- Job: an elastic seat under three finger bases of a prosthetic hand, so that knocks on a finger reach the palm frame softened.
- Datum: wrist axis at the wrist ring's face; x toward the fingers, y toward the little finger.
- Above: three flat finger tails, 9 mm wide. Below: the flat frame, whose front edge is an arc of 41.5 mm radius about (38, 2).
- Spacers of 3.48 mm pass through at (68.6, -19.5), (60.6, -18.8), (71.5, 0.8), (63.5, 0.9), (69.6, 18.7) and (61.6, 17.8).
- A 5 mm cover post passes at (70, 8.7).
- Other posts reach to x = 56.5, and the frame steps down beyond y = 25.
- The spacers fix the gap between tails and frame at 0.8 mm.
- Grease and sweat are about. 150 a year.

The gap is 0.8 mm and the seat must stay under pressure, so I take 1 mm sheet, squeezed by a fifth. NBR stands the grease. A flat outline with holes needs no mould: it is laser-cut.

One pad under all three fingers is easier to place than three strips, and the six spacers locate it. Their holes are 3.5 mm, close on the 3.48 mm spacers. The post gets a 6 mm hole, 0.5 mm clear all round, since it locates nothing here.

The front follows the frame's arc. The rear edge at x = 57 stays 0.5 mm clear of the posts, and the side toward the little finger stops at y = 23.5, short of the step. Corners are rounded by 2 mm.

The model, in build123d:

```python
"""Adaptor. x and y run from the datum; z = 0 is the underside, which lies on the frame 6.5 mm below the wrist axis."""

from build123d import *

FIRST_L = 46
SHORT_FIRST_L = 41
BASE_R = 5.7
TAIL_SCREWS = (-17.5, -25.5)
SPACER_HOLE = 3.5
FINGERS = {"index": ((86, -21, 0), -5, FIRST_L, 10.5), "middle": ((89, 0.5, 0), -1, FIRST_L, 6.5), "ring": ((87, 20.5, 0), 6, FIRST_L, 3.5), "little": ((75, 39, -3), 13, SHORT_FIRST_L, 6)}
ADAPTOR_T, ADAPTOR_SQUEEZE, ADAPTOR_BACK, ADAPTOR_SIDES = 1, 0.2, 57, (-23.5, 23.5)
FRAME_TOP = -BASE_R - ADAPTOR_T + ADAPTOR_SQUEEZE
FRAME_FLOOR = -9.5
FRAME_R = 41.5
KNUCKLE_CENTRE = (38, 2)
COLUMN_D = 5
BACK_COLUMNS = [(16.5, 17, FRAME_FLOOR), (42.5, 28, FRAME_TOP), (70, 8.7, FRAME_TOP)]


def spot(place, x=0, y=0, z=0):
    return (place * Pos(x, y, z)).position


KNUCKLE = {name: Pos(*at) * Rot(0, 0, fan) for name, (at, fan, _, _) in FINGERS.items()}


def finger_seats(finger):
    """Where the spacers of a finger enter the frame."""
    return [spot(KNUCKLE[finger], x, 0, FRAME_TOP) for x in TAIL_SCREWS]


with BuildPart() as pad:
    with BuildSketch() as outline:
        with Locations(KNUCKLE_CENTRE):
            Circle(FRAME_R)
        with Locations((ADAPTOR_BACK, ADAPTOR_SIDES[0])):
            Rectangle(FRAME_R, ADAPTOR_SIDES[1] - ADAPTOR_SIDES[0], align=Align.MIN, mode=Mode.INTERSECT)
        fillet(outline.vertices(), 2)
        with Locations(*[(p.X, p.Y) for finger in ("index", "middle", "ring") for p in finger_seats(finger)]):
            Circle(SPACER_HOLE / 2, mode=Mode.SUBTRACT)
        with Locations(BACK_COLUMNS[-1][:2]):
            Circle(COLUMN_D / 2 + 0.5, mode=Mode.SUBTRACT)
    extrude(amount=ADAPTOR_T)

result = pad.part
```
